One bearing should serve two places in a plate lifter, six to an instrument and 1,200 a year. Two sit in 8 mm holes through an 8 mm aluminium wall and carry a stainless shaft of 6.1 mm, which rocks by 2.5° under 35 N each; the shaft's shoulder stops 1.2 mm from the wall. Four sit in 8 mm holes from below through a 12 mm heat sink, which may reach 80 °C, and guide upright 6 mm pins over 3 mm. A return spring, 7.8 mm outside, pushes up round each pin and needs a seat. There should be no grease near the samples.

Acetal runs dry on stainless steel, stands 80 °C and turns quickly from rod. The pressure is low: 35 N on 6.1 x 8 mm is 0.7 MPa.

The body is 8 mm long, the full depth of the thinner wall, and 8.06 in diameter, so it presses into an 8 mm hole. Pressing may close the bore by up to the same 0.06. Reamed to 6.3, it still leaves more than 0.1 mm in diameter over the 6.1 shaft and more than 0.2 over the pins, which must never jam.

A flange, 10 across and 1 thick, does two jobs. In the wall it is the thrust face for the shaft's shoulder, with 0.2 mm of play. Under the heat sink it is the spring's seat, and the spring keeps the bush in its hole. The body's end is chamfered to start it straight.

The part in CadQuery (millimetres):

```python
"""Bush."""

import cadquery as cq

BUSH_BORE, BUSH_D, BUSH_L, BUSH_FLANGE_D, BUSH_FLANGE_T = 6.3, 8, 8, 10, 1


def turned(points):
    """A round piece from its half section (radius, z)."""
    return cq.Workplane("XZ").polyline(points).close().revolve(360, (0, 0), (0, 1))


def bush_section():
    bore, body = BUSH_BORE / 2, BUSH_D / 2 + 0.03
    return [(bore, -BUSH_FLANGE_T), (BUSH_FLANGE_D / 2, -BUSH_FLANGE_T), (BUSH_FLANGE_D / 2, 0), (body, 0), (body, BUSH_L - 0.4), (body - 0.3, BUSH_L), (bore, BUSH_L)]


bush = turned(bush_section())

result = bush
```
